A walking exoskeleton's left hip drive needs its main structure, which hangs the whole leg from a bar behind the pelvis. 100 a year. Measure from the hip axis at the part's inner face: x back, y up, z outward.

- Pelvis bar: its end, 26 x 44 mm, meets the inner face at (157, 85). It has M5 threads at ±8 and ±16, 5 mm dowels at y ±16 that stand out by 7, and an M8 spindle through its middle.
- Output bearing: 76 outside, 3 deep in the inner face; its ring fixes on an 83 circle, with twelve M3 screws from 0 degrees and a 3 mm dowel at -135 degrees, which sets the leg's end stops.
- Fixed gear ring: 70 diameter, seat at z 13.3, twelve M3 threads on a 62 circle.
- Motor: 68 diameter, body inward, flange at z 13. Its shaft lies 90.65 from the axis at 52.6 degrees, and moves 1 mm each way for the belt. It has a 16 mm pilot and three M4 threads on a 36 circle.
- Circuit board: holes 25 x 52 about (97, 72), at z 20.
- Joint encoder's reader: 7 x 7 x 4.4, 37 from the axis at 45 degrees, its outer face at z 7.6; its lead leaves outward.
- Covers: the outer one stands on bosses at z 20, with 2.9 mm screws from the inner side at (-12, 54), (52, 17) and (75, 127). The motor's takes M3 threads in the inner face at (70, 35), (105, 122) and (45, 115).
- Lead clips: M4 threads at (91, 133) and (101, 32).
- Loads: 70 N m about the axis, and 38 N m about x from sideways pushes at the foot.

Everything from the leg leaves through the bar's end, so I start there. A tail 44 mm wide and 8 thick reaches back to it. A sideways push at the foot twists the tail: 38,000 / (0.295 x 44 x 8²) = 46 MPa of shear, comfortable for 7075. The hip's torque goes through the two dowels, 32 mm apart: 2.2 kN each, which presses on the plate with 2,190 / (5 x 7) = 63 MPa. The four M5 screws then only clamp. An 8.4 mm hole passes the spindle.

The 8 mm plate continues as the drive's base. Bearing and gear seats open on opposite sides, so it is turned over in milling; the 53 mm bore, finished together with the first seat, centres it for the second, and both share one axis. A 76 mm boss surrounds the gear's seat with 3 mm of wall. A dome with 3 mm walls takes the motor from the inner side, and slots in its 4 mm deck give the belt its 1 mm of adjustment.

Posts of 7 mm hold the board clear of the dome; where one stands close by, a web ties it in.

The model, in FreeCAD:

```python
"""Left hip frame. X and y are the brief's, but z 0 lies 23 mm inside the part's inner face: take 23 off a level here to get the brief's z."""

import math
import FreeCAD as App
import Part
from FreeCAD import Vector

HIP_RANGE = (-30, 120)
WALL = 2
GAP = 0.4
PITCH = {2.5: 0.45, 3: 0.5, 4: 0.7, 5: 0.8, 6: 1, 8: 1.25}
CLEAR = {2.5: 2.9, 2.9: 3.2, 3: 3.4, 4: 4.5, 5: 5.5, 6: 6.6, 8: 8.4}
LEAD_IN = 0.5
FRAME_Z, FRAME_TOP = 23, 31
ROLLER_OD = 76
ROLLER_Z = 18
ROLLER_W = 8
ROLLER_TOP = ROLLER_Z + ROLLER_W
RING_D = 90
RING_PCD = 83
RING_SCREWS = 12
RING_DOWEL = (RING_PCD / 2, 0)
RING_DOWEL_D = 3
HUB_BORE = 53
CAVITY_D = 70
CAVITY_TOP = 30.6
READER = (7, 7, 4.4)
READER_LEAD_R = 41
READER_HOLE = 6
SPLINE_D = 70
SPLINE_Z = 36.3
SPLINE_PCD = 62
SPLINE_SCREWS = 12
BOSS_D, BOSS_TOP = 76, 39
CENTRES = 90.65
MOTOR_D = 68
MOTOR_Z = 36
MOTOR_PCD = 36
MOTOR_PILOT = 16
DECK_TOP, TENSION = 40, 1  # the motor slides TENSION each way in its slots
POST_D = 7
POST_TOP = 43
DRIVE_HOLES = (25, 52)
HIP = dict(
    outline=[(0, 0, 52), (88, -14, -34), (102, 37, 17), (101, 126, 18), (95, 28, 115)],
    motor=52.6, reader=45, ring=-90 - sum(HIP_RANGE) / 2, board=(97, 72), lead=62, vents=[(-19, 46)],
    bosses=[(-12, 54), (52, 17), (75, 127)], wells=[(70, 35), (105, 122), (45, 115)],
    pockets=[[(-9, 67, 3), (9, 50, 3), (8, 88, 3)]],
    leads=[((101, 144), 90, 1), ((92, 20), -85, 1)])
GROMMET_D = 12
CLIP_INSET = 11
CLIP_ARM = 10
BEAM_Y = 85
SLIDE_Z = -157
SLIDE = (44, 26)
SLIDE_SCREWS = (16, 32)


def polar(r, angle, at=(0, 0)):
    return at[0] + r * math.cos(math.radians(angle)), at[1] + r * math.sin(math.radians(angle))


def bolt_circle(pcd, count, first=0.0, at=(0, 0)):
    return [polar(pcd / 2, first + 360 * k / count, at) for k in range(count)]


def corners(size, at=(0, 0)):
    return [(at[0] + i * size[0] / 2, at[1] + j * size[1] / 2) for i, j in ((-1, -1), (1, -1), (1, 1), (-1, 1))]


def outline(circles, inset=0.0):
    """The face round a row of circles, inset evenly."""
    normals = [math.degrees(math.atan2(b[1] - a[1], b[0] - a[0]) - math.acos((a[2] - b[2]) / math.dist(a[:2], b[:2])))
               for a, b in zip(circles, circles[1:] + circles[:1])]
    edges = []
    for k, (x, y, r) in enumerate(circles):
        come, go, following = normals[k - 1], normals[k], circles[(k + 1) % len(circles)]
        sweep = (go - come) % 360 if r > 0 else -((come - go) % 360)
        arc = [Vector(*polar(r - inset, come + sweep * f, (x, y)), 0) for f in (0, 0.5, 1)]
        end = Vector(*polar(following[2] - inset, go, following), 0)
        edges.append(Part.Arc(*arc).toShape())
        edges.append(Part.LineSegment(arc[2], end).toShape())
    return Part.Face(Part.Wire(edges))


def disc(d, at=(0, 0)):
    return Part.Face(Part.Wire(Part.makeCircle(d / 2, Vector(*at, 0))))


def rect(size, at, r):
    return outline([(*p, r) for p in corners((size[0] - 2 * r, size[1] - 2 * r), at)])


def slot(a, b, width):
    return outline([(*a, width / 2), (*b, width / 2)])


def bar(a, b, width):
    """A straight strip from a to b with square ends."""
    side = math.degrees(math.atan2(b[1] - a[1], b[0] - a[0])) + 90
    points = [polar(width / 2, side, a), polar(-width / 2, side, a), polar(-width / 2, side, b), polar(width / 2, side, b)]
    return Part.Face(Part.makePolygon([Vector(*p, 0) for p in points + points[:1]]))


def pad(faces, z0, z1):
    """Extrudes sketch faces between two levels."""
    faces = faces if isinstance(faces, list) else [faces]
    return [f.translated(Vector(0, 0, z0)).extrude(Vector(0, 0, z1 - z0)) for f in faces]


def holes(points, d, z0, z1):
    return [Part.makeCylinder(d / 2, z1 - z0, Vector(*p, z0)) for p in points]


def turn(profile):
    """A solid turned about z from (diameter, z) points."""
    points = [Vector(d / 2, 0, z) for d, z in profile]
    return Part.Face(Part.makePolygon(points + points[:1])).revolve(Vector(0, 0, 0), Vector(0, 0, 1), 360)


def motor_at(pod):
    return polar(CENTRES, pod["motor"])


def ring_holes(pod):
    return bolt_circle(RING_PCD, RING_SCREWS, pod["ring"] + 15)


def motor_holes(pod, shift=0.0):
    return bolt_circle(MOTOR_PCD, 3, pod["motor"] + 60, polar(CENTRES + shift, pod["motor"]))


def inside(at, way, _side):
    return polar(-CLIP_INSET, way, at)


def clip_screw(at, way, side):
    return polar(CLIP_ARM, way + 90 * side, inside(at, way, side))


def reader_lead(pod):
    return polar(READER_LEAD_R, pod["reader"])


def motor_lead(pod):
    return polar((MOTOR_D - GROMMET_D + 1) / 2, pod["lead"], motor_at(pod))


TAIL_HOLES = corners(SLIDE_SCREWS, (-SLIDE_Z, BEAM_Y))
SLIDE_DOWELS = (-SLIDE_SCREWS[1] / 2, SLIDE_SCREWS[1] / 2)
SLIDE_DOWELS = tuple(y / 1 for y in SLIDE_DOWELS)
DOWEL_D = 5


def pod_frame(pod):
    """The plate of a pod, with the seats of the reducer, a dome for the motor and posts for the drive's board."""
    near, far = (polar(CENTRES + k * TENSION, pod["motor"]) for k in (-1, 1))
    posts = corners(DRIVE_HOLES, pod["board"])

    frame = pad(outline(pod["outline"], WALL + GAP), FRAME_Z, FRAME_TOP)[0]
    # tail for the pelvis slide
    tail = pad(rect((70, SLIDE[0]), (-SLIDE_Z + SLIDE[1] / 2 - 35, BEAM_Y), 3), FRAME_Z, FRAME_TOP)
    frame = frame.fuse(tail).removeSplitter()
    frame = frame.makeFillet(3.2, [
        e for e in frame.Edges
        if e.BoundBox.ZLength > 1
        and abs(abs(e.CenterOfMass.y - BEAM_Y) - SLIDE[0] / 2) < 0.01 and e.CenterOfMass.x < 130])
    frame = frame.cut(pad([outline(p) for p in pod["pockets"]], FRAME_Z + 3, FRAME_TOP))

    frame = frame.fuse(pad(disc(BOSS_D), FRAME_TOP, BOSS_TOP))
    frame = frame.fuse(pad(slot(polar(BOSS_D / 2, pod["reader"]), polar(CENTRES - MOTOR_D / 2, pod["reader"]), 13), FRAME_TOP, BOSS_TOP))  # web over the reader's pocket
    frame = frame.fuse(pad(slot(near, far, MOTOR_D + 8), FRAME_TOP, DECK_TOP))
    webs = [bar(p, near, POST_D) for p in posts if math.dist(p, near) < MOTOR_D / 2 + 16]
    frame = frame.fuse(pad(webs, FRAME_TOP, DECK_TOP)).removeSplitter()
    frame = frame.fuse(pad([disc(POST_D, p) for p in posts + pod["bosses"]], FRAME_TOP, POST_TOP))

    frame = frame.cut(turn([
        (0, FRAME_Z), (ROLLER_OD + 0.6, FRAME_Z), (ROLLER_OD, FRAME_Z + 0.3), (ROLLER_OD, ROLLER_TOP), (CAVITY_D, ROLLER_TOP), (CAVITY_D, CAVITY_TOP), (HUB_BORE, CAVITY_TOP),
        (HUB_BORE, SPLINE_Z), (SPLINE_D + 0.02, SPLINE_Z), (SPLINE_D + 0.02, BOSS_TOP - LEAD_IN), (SPLINE_D + 0.02 + 2 * LEAD_IN, BOSS_TOP), (0, BOSS_TOP)]))
    for tools in (
        pad(slot(near, far, MOTOR_D + 2), FRAME_Z, MOTOR_Z),
        pad([slot(near, far, MOTOR_PILOT + 0.2)] + [slot(a, b, CLEAR[4]) for a, b in zip(motor_holes(pod, -TENSION), motor_holes(pod, TENSION))], MOTOR_Z, DECK_TOP),
        pad(slot(polar(CAVITY_D / 2 - 3, pod["reader"]), polar(RING_D / 2 - 5, pod["reader"]), READER[1] + 2), FRAME_Z, CAVITY_TOP),  # closed by the bearing ring
        holes([reader_lead(pod)], READER_HOLE, CAVITY_TOP, BOSS_TOP),  # this hole and the motor's pass their leads' plugs
        holes([clip_screw(*lead) for lead in pod["leads"]], 4, FRAME_Z, FRAME_TOP),
        holes([motor_lead(pod)], GROMMET_D, MOTOR_Z, DECK_TOP),
        holes(ring_holes(pod), CLEAR[3], FRAME_Z, FRAME_TOP),
        holes([polar(RING_DOWEL[0], pod["ring"])], RING_DOWEL_D + 0.03, FRAME_Z, FRAME_TOP),
        holes(bolt_circle(SPLINE_PCD, SPLINE_SCREWS), 3, CAVITY_TOP, SPLINE_Z),
        # blind threads, with the core hole two pitches deeper
        holes(posts, 3, POST_TOP - 7.5, POST_TOP),
        holes(posts, 3 - PITCH[3], POST_TOP - 7.5 - 2 * PITCH[3], POST_TOP),
        holes(pod["wells"], 3, FRAME_Z, FRAME_TOP),
        holes(pod["bosses"], CLEAR[2.9], FRAME_Z, POST_TOP),
        holes(pod["bosses"], 6, FRAME_Z, FRAME_Z + 3),
        holes(pod["vents"], CLEAR[3], FRAME_Z, FRAME_TOP),
        holes(TAIL_HOLES, CLEAR[5], FRAME_Z, FRAME_TOP),
        holes([(-SLIDE_Z, BEAM_Y)], CLEAR[8], FRAME_Z, FRAME_TOP),
        holes([(-SLIDE_Z, BEAM_Y + y) for y in SLIDE_DOWELS], DOWEL_D + 0.03, FRAME_Z, FRAME_TOP),
    ):
        frame = frame.cut(tools)
    return frame.removeSplitter()


result = pod_frame(HIP)
Part.show(result)
```
